When a drone's arm is unlocked for folding, it swings on one upright pin. This part lies between that pin and the moving knuckle.

- Pin: hardened steel, 6 mm m6, held at both ends.
- Knuckle: cast aluminium, 19.4 mm long, with an 8.00 mm reamed hole.
- The knuckle turns in a slot 20 mm wide and must not rub on its cheeks.
- The unlocked arm's weight tips the knuckle with 8 N·m.
- The arm should stay where it is swung, with at least 3 N·m of friction.
- Motion: 105 degrees by hand, a few times a day, with no greasing.
- Water, dust and pesticide; 3,000 a year.

Friction is wanted here, but smooth and without grease, so I choose acetal. It is turned, reamed and parted from rod, which holds the close sizes that a tight fit needs.

- Outside it is 8.03 mm, pressed into the 8.00 mm hole. The bore is 5.98 mm, under the pin's size. The 1.025 mm wall is thus squeezed into about 1.0 mm, and that squeeze makes the friction. Whether 3 N·m remains after the plastic has crept must be tested.
- It is 19.7 mm long. It stands 0.15 mm out of the knuckle at each end, so plastic meets the cheeks first, and it leaves 0.3 mm of play in the slot.
- Tipping gives an edge pressure of 6 x 8,000 / (19.7² x 6) = 21 MPa, which acetal bears.
- A 0.3 mm chamfer at one end starts it in the hole.

CAD program (CadQuery, mm):

```python
"""Fold bush."""

import cadquery as cq

FOLD_PIN_D = 6
KNUCKLE_HALF = 10
KNUCKLE_PLAY = 0.3
FOLD_BUSH_D, FOLD_BUSH_BORE = 8, FOLD_PIN_D - 0.02  # the bush is tight on the pin, so that an arm stays where it is swung (3 N m or more)
FOLD_BUSH_OUTSIDE, FOLD_BUSH_LENGTH, FOLD_BUSH_LEAD_IN = FOLD_BUSH_D + 0.03, 2 * KNUCKLE_HALF - KNUCKLE_PLAY, 0.3


def turned(outline):
    """Revolves (radius, z) corners about z."""
    return cq.Workplane("XZ").polyline(outline).close().revolve(360, (0, 0), (0, 1))


r, bore, end = FOLD_BUSH_OUTSIDE / 2, FOLD_BUSH_BORE / 2, FOLD_BUSH_LENGTH / 2
result = turned([(bore, -end), (r, -end), (r, end - FOLD_BUSH_LEAD_IN), (r - FOLD_BUSH_LEAD_IN, end), (bore, end)])
```
